- Where a refrigerator's cold steel liner comes near its warm steel shell, at the door opening, an upright strip on each side must join them without carrying heat. It also closes the cavity while foam is poured behind it.
- Datum: cabinet centreline and front plane.
- Shell: a 0.6 mm flange in the front plane, ending 275 mm from the centreline.
- Liner: its chamber face is 264 mm from the centreline, and its edge 2 mm behind the front.
- Strips of the same section run across the top and bottom. The frame's outer corners are 112 and 1,506 mm above the floor.
- The door gasket's soft lip presses on the front plane about 272.5 mm from the centreline.
- Shelves 509 mm wide are drawn out between the two strips.
- 2 to 8 °C inside, 25 °C and 60% humidity outside.
- 6,000 a year; no mould may be longer than 600 mm.

The strip is 1,394 mm long with one section throughout, so it is extruded; a mould that long is ruled out. PVC is stiff enough to stay straight and conducts little. Steel 0.6 mm thick across the same gap would carry (50 × 0.6) / (0.16 × 2) = 94 times the heat.

The section is an L. Its front plate is 2 mm thick, which fills the step between the front plane and the liner's edge, so the gasket's lip meets a face flush with the shell. The plate bridges the 11 mm from flange to liner.

A 1.5 mm leg turns back into the chamber and reaches 14 mm behind the front. The plate covers the liner's cut edge, and the leg laps its face by 12 mm, a long path for foam to leak through. The leg leaves 8 mm beside a passing shelf.

Both ends are mitred at 45°, so the four strips close into a frame without corner pieces. The foam bonds to the back.

CAD program (CadQuery, mm):

```python
"""Long breaker. x = 0 is its outer edge, 275 mm from the cabinet's centreline, and x runs inward; y = 0 is the front plane, and z = 0 is halfway up the strip."""

import cadquery as cq

FLOOR_Z = 123
CEILING_Z = 1495
BREAKER = 11
BREAKER_DEPTH = 14
LINER_Y = 2
MOUTH_LOW, MOUTH_HIGH = FLOOR_Z - BREAKER, CEILING_Z + BREAKER


def mitred(outline, length, slope=1):
    """A profile along z; it has this length at x = 0, and each end falls back by slope x."""
    ends = [(x, s * (length / 2 - slope * x)) for x, s in ((-20, -1), (60, -1), (60, 1), (-20, 1))]
    envelope = cq.Workplane("XZ").polyline(ends).close().extrude(60, both=True)
    return cq.Workplane("XY").polyline(outline).close().extrude(length, both=True).intersect(envelope)


BREAKER_SECTION = [(0, 0), (BREAKER + 1.5, 0), (BREAKER + 1.5, BREAKER_DEPTH), (BREAKER, BREAKER_DEPTH), (BREAKER, LINER_Y), (0, LINER_Y)]

result = mitred(BREAKER_SECTION, MOUTH_HIGH - MOUTH_LOW)
```
